Driven pulley at one corner of a drone's belt drive. It turns an 8 mm steel shaft, at the same speed as a driving pulley with 32 teeth.

Heights count along the shaft from the centre of its cross hole.
- Belt: HTD, 5 mm pitch, 9 mm wide, its middle at +8 mm.
- The shaft's cross hole takes a coiled pin 3 x 14 mm.
- Torque 1.5 N m at full power, 2.0 N m at peaks; 2,500 rpm.
- Room: 14.8 mm on either side of the cross hole.
- The belt is fitted and changed from the side nearer the cross hole, with the pulley in place; it mustn't wander off the far side.
- Dust, no lubrication.
- 80 a year, at low weight.

Equal speed fixes 32 teeth, so the tooth tips lie at 49.8 mm. At 2.0 N m the belt pulls 2.0 / 0.0255 = 78 N, which aluminium carries easily; dust and wear are the harder part. I turn it from 6061-T6, mill the grooves and hard anodise it.

The toothed rim is 10 mm wide for the 9 mm belt. It has one flange, 53.5 mm across, on the far side; the near side stays open so that the belt slides on.

The pin goes through a 14 mm boss beside the rim, where a drill reaches it. At the middle of the boss's 3 mm wall each side of the pin carries 2.0 / 0.011 = 182 N, or 20 MPa. Behind the teeth the pulley is recessed to a 2 mm web with six 9 mm holes. It reaches from -4.5 to +14 mm, inside the room given.

The model, in FreeCAD:

```python
"""Output pulley."""

import math
import FreeCAD as App
import Part
from FreeCAD import Vector

EDGE = 0.3  # lead-in on turned pieces and bores
BELT_PITCH = 5
PULLEY_TEETH = 32
PULLEY_D = PULLEY_TEETH * BELT_PITCH / math.pi - 1.14
GROOVE_R, GROOVE_DEPTH, GROOVE_FLARE, GROOVE_TIP = 1.6, 2.2, 6, 0.48  # the HTD 5M groove
PULLEY_W, PULLEY_HUB, FLANGE_D, FLANGE_T = 10, 6, 53.5, 1
PULLEY_RIM = 42
PULLEY_WEB = 2
OUTPUT_BOSS = 14
PULLEY_HOLE, PULLEY_HOLE_R = 9, 15
DECK_HALF = PULLEY_HUB / 2 + PULLEY_W


def sin(degrees):
    return math.sin(math.radians(degrees))


def cos(degrees):
    return math.cos(math.radians(degrees))


def polar(r, angle):
    return Vector(r * cos(angle), r * sin(angle), 0)


def around(r, count, start=0):
    return [polar(r, start + 360 * i / count) for i in range(count)]


def barrel(d, start, end):
    run = end - start
    return Part.makeCylinder(d / 2, run.Length, start, run)


def profile(start, outside, inside, edge=EDGE):
    """Closed contour (r, z) of a turned piece, from steps (diameter, up to z), with every outside corner broken."""
    chains = []
    for steps in (outside, inside):
        z, chain = start, []
        for d, to in steps:
            chain += [Vector(d / 2, z, 0), Vector(d / 2, to, 0)]
            z = to
        chains.append(chain)
    loop, cut = chains[0] + chains[1][::-1], []
    for i, p in enumerate(loop):
        a, b = loop[i - 1], loop[(i + 1) % len(loop)]
        c = min(edge, 0.3 * (p - a).Length, 0.3 * (b - p).Length)
        if (p - a).cross(b - p).z > 0:
            cut += [p + (q - p).normalize() * c for q in (a, b)]
        else:
            cut.append(p)
    return cut


def half_section(contour):
    points = [Vector(p.x, 0, p.y) for p in contour]
    return Part.Face(Part.makePolygon(points + points[:1]))


def pulley_outline():
    """A pulley's teeth, the first groove on +x."""
    radius = PULLEY_D / 2
    centre = radius - GROOVE_DEPTH + GROOVE_R
    pitch = 360 / PULLEY_TEETH
    along, normal = polar(1, GROOVE_FLARE), polar(1, 90 + GROOVE_FLARE)
    foot = Vector(centre, 0, 0) + normal * GROOVE_R

    # the tip rounding touches the groove's flank and the outer circle
    off = GROOVE_R + GROOVE_TIP - centre * sin(GROOVE_FLARE)
    tip = normal * off + along * math.sqrt((radius - GROOVE_TIP) ** 2 - off ** 2)
    outward = tip * (1 / tip.Length)
    flank = tip - normal * GROOVE_TIP
    middle = tip + (outward - normal).normalize() * GROOVE_TIP
    rim = outward * radius

    def flip(p):
        return Vector(p.x, -p.y, 0)

    edges = []
    for i in range(PULLEY_TEETH):
        def turn(p, angle=i * pitch):
            return App.Rotation(Vector(0, 0, 1), angle).multVec(p)

        following = turn(flip(rim), (i + 1) % PULLEY_TEETH * pitch)
        edges += [
            Part.Arc(turn(flip(rim)), turn(flip(middle)), turn(flip(flank))).toShape(),
            Part.LineSegment(turn(flip(flank)), turn(flip(foot))).toShape(),
            Part.Arc(turn(flip(foot)), turn(Vector(centre - GROOVE_R, 0, 0)), turn(foot)).toShape(),
            Part.LineSegment(turn(foot), turn(flank)).toShape(),
            Part.Arc(turn(flank), turn(middle), turn(rim)).toShape(),
            Part.Arc(turn(rim), turn(polar(radius, pitch / 2)), following).toShape(),
        ]
    return Part.Face(Part.Wire(edges))


def ring(outer, inner, z, height):
    base = Vector(0, 0, z)
    return Part.makeCylinder(outer / 2, height, base).cut(Part.makeCylinder(inner / 2, height, base))


OUTPUT_PULLEY = profile(-4.5, [(OUTPUT_BOSS, PULLEY_HUB / 2), (PULLEY_D, DECK_HALF), (FLANGE_D, DECK_HALF + FLANGE_T)], [(8.02, DECK_HALF + FLANGE_T)])
PULLEY_HOLES = around(PULLEY_HOLE_R, 6, 30)


def pulley_row(teeth, z, width):
    base = Vector(0, 0, z)
    return Part.makeCylinder(FLANGE_D / 2, width, base).cut(teeth.translated(base).extrude(Vector(0, 0, width)))


teeth = pulley_outline()
pulley = half_section(OUTPUT_PULLEY).revolve(Vector(0, 0, 0), Vector(0, 0, 1), 360)
pulley = pulley.cut(pulley_row(teeth, PULLEY_HUB / 2, PULLEY_W))
pulley = pulley.cut(ring(PULLEY_RIM, OUTPUT_BOSS, PULLEY_HUB / 2 + PULLEY_WEB, PULLEY_W))
for p in PULLEY_HOLES:
    pulley = pulley.cut(barrel(PULLEY_HOLE, p + Vector(0, 0, PULLEY_HUB / 2), p + Vector(0, 0, DECK_HALF)))
pulley = pulley.cut(barrel(3, Vector(-10, 0, 0), Vector(10, 0, 0)))

result = pulley.removeSplitter()
Part.show(result)
```
